Background: a motor in a swivelling body drives it round by walking its pinion along a toothed segment on the fixed base. Design that segment. Datum: swivel axis and the base's top face.
- Pinion: steel, 18 teeth, module 1, 20°, 81 mm from the axis, between 1 and 7.5 mm above the base. One pinion turn must move the body 45°.
- Travel: 25° each way. The segment's ends are the stops, at 27°, against edges 55.75° either side of its middle.
- Base holes at 58 mm radius: 2.3 mm at ±20°, 4.2 mm at ±10.5°.
- A 6 x 3 mm magnet at 58 mm radius, in the middle, for a sensor above.
- Room: radius 44 to 76 mm, 10 mm high, but only 8.3 mm at 65 to 72 mm radius, where the head of a motor screw passes over the segment.
- Tooth load: 83 N from the drive, 265 N if someone twists the body by force.
- Outdoors, dusty, no grease. 4,000 a year.

A ratio of 8 makes this part of a 144-tooth wheel. Only 50° of it is ever used, so I mould 23 teeth, 57.5°, in PA6-GF30. That leaves 1.5 teeth beyond the pinion at each end of the travel, and puts the stops at 27°.

The teeth mesh over 6.5 mm. A forced twist bends one with 265 / (6.5 x 1 x 0.46) = 89 MPa. That is thin for nylon that has taken up moisture; the drive's own 83 N makes only 28. Sharp roots would be notches that raise the stress in both cases, so a 0.3 mm radius softens them. It ends 0.21 mm up the tooth; the pinion's tips stay 0.25 mm off the root and clear it.

The part is 7.5 mm high, but a pocket leaves a 2.5 mm floor and about 2 mm behind the tooth roots, so the toothed rim cools evenly. A ring in the pocket centres the magnet; its bore, 6.08 mm at the floor, is a loose fit, so the magnet is glued in.

Two 4 mm pegs set the position in the base and two screws hold it down, so the screws needn't locate the gear. The gate is on the inner edge, clear of the teeth.

CAD program (build123d, mm):

```python
"""Sector."""

from math import atan2, cos, degrees, radians, sin, sqrt, tan
from build123d import *

WALL = 2.5
CLEAR3 = 3.4
MODULE = 1
WHEEL_TEETH = 144
SECTOR_TEETH = 23
BACKLASH = 0.25
ROOT_R = 0.3  # ends below the pinion's tips
SECTOR_IN, SECTOR_H, SECTOR_FIX = 47, 7.5, 58
SECTOR_SCREWS, SECTOR_PEGS = (-20, 20), (-10.5, 10.5)


def polar(r, angle):
    return r * cos(radians(angle)), r * sin(radians(angle))


def winding(points):
    return 1 if sum(a[0] * b[1] - b[0] * a[1] for a, b in zip(points, points[1:] + points[:1])) > 0 else -1


def level(z):
    return Plane.XY.offset(z)


def shape_of(points, r=0):
    """A sketch of an outline; r rounds all corners, or each by its own radius."""
    with BuildSketch() as sketch:
        Polygon(*points[::winding(points)], align=None)
        for corner, radius in zip(points, r if isinstance(r, (list, tuple)) else [r] * len(points)):
            if radius:
                fillet(sketch.vertices().sort_by_distance((*corner, 0))[0], radius)
    return sketch.sketch


def prism(plane, points, depth, draft=0, r=0):
    """An outline extruded from a plane, narrowing by its draft."""
    with BuildPart() as part:
        extrude(shape_of(points, r), amount=abs(depth), taper=draft)
    return plane * (part.part if depth > 0 else part.part.mirror(Plane.XY))


def spun(profile):
    """An (r, z) outline revolved about z."""
    with BuildPart() as part:
        with BuildSketch(Plane.XZ):
            Polygon(*profile, align=None)
        revolve(axis=Axis.Z)
    return part.part


def post(d, z0, z1, draft=0):
    """A round post along z that is d across at z0."""
    return spun([(0, z0), (d / 2, z0), (d / 2 - abs(z1 - z0) * tan(radians(draft)), z1), (0, z1)])


def tooth_flanks(teeth, angle):
    """Points up one involute flank and down the other, for a tooth centred on angle."""
    pitch = MODULE * teeth / 2
    base, root, tip = pitch * cos(radians(20)), pitch - 1.25 * MODULE, pitch + MODULE
    involute = lambda r: degrees(sqrt((r / base) ** 2 - 1) - atan2(sqrt(r * r - base * base), base))
    half = lambda r: 90 / teeth - degrees(BACKLASH / 4 / pitch) + involute(pitch) - involute(max(r, base))
    start = max(root, base)
    radii = [root] * (root < base) + [start + (tip - start) * k / 2 for k in range(3)]
    return [polar(r, angle - half(r)) for r in radii], [polar(r, angle + half(r)) for r in reversed(radii)]


def draw_teeth(teeth, angles, closed):
    flanks = [flank for angle in angles for flank in tooth_flanks(teeth, angle)]
    for k, points in enumerate(flanks):
        ThreePointArc(*points[-3:] if k % 2 == 0 else points[:3])
        if len(points) > 3:
            Line(*points[:2] if k % 2 == 0 else points[2:])
        if closed or k + 1 < len(flanks):
            Line(points[-1], flanks[(k + 1) % len(flanks)][0])
    return flanks[0][0], flanks[-1][-1]


SECTOR_HALF = SECTOR_TEETH * 180 / WHEEL_TEETH
SECTOR_ANGLES = [360 / WHEEL_TEETH * (k - SECTOR_TEETH // 2) for k in range(SECTOR_TEETH)]

with BuildPart() as part:
    with BuildSketch():
        with BuildLine():
            first, last = draw_teeth(WHEEL_TEETH, SECTOR_ANGLES, False)
            Line(last, polar(SECTOR_IN, SECTOR_HALF))
            ThreePointArc(polar(SECTOR_IN, SECTOR_HALF), (SECTOR_IN, 0), polar(SECTOR_IN, -SECTOR_HALF))
            Line(polar(SECTOR_IN, -SECTOR_HALF), first)
        make_face()
    extrude(amount=SECTOR_H)
    # round the roots between the teeth: the upright edges without the two inner corners, the tips and the sector's ends
    fillet(part.edges().filter_by(Axis.Z).sort_by(SortBy.DISTANCE)[2:-2 * SECTOR_TEETH].sort_by(Axis.Y)[1:-1], ROOT_R)
    half = SECTOR_HALF - 2.4
    pocket = spun([(SECTOR_IN + 2.2, WALL), (68.6, WALL), (68.8, SECTOR_H), (SECTOR_IN + 2, SECTOR_H)])
    add(pocket & prism(level(SECTOR_H), [(0, 0), polar(90, -half), polar(90, half)], WALL - SECTOR_H, 2), mode=Mode.SUBTRACT)
    with Locations((SECTOR_FIX, 0)):
        add(spun([(3.04, WALL), (4.7, WALL), (4.6, SECTOR_H), (3.1, SECTOR_H)]))  # socket of the home magnet
    with Locations(*[polar(SECTOR_FIX, a) for a in SECTOR_PEGS]):
        add(post(4, 0, -2, 3))
    with Locations(*[polar(SECTOR_FIX, a) for a in SECTOR_SCREWS]):
        Hole(CLEAR3 / 2, depth=10)

result = part.part
```
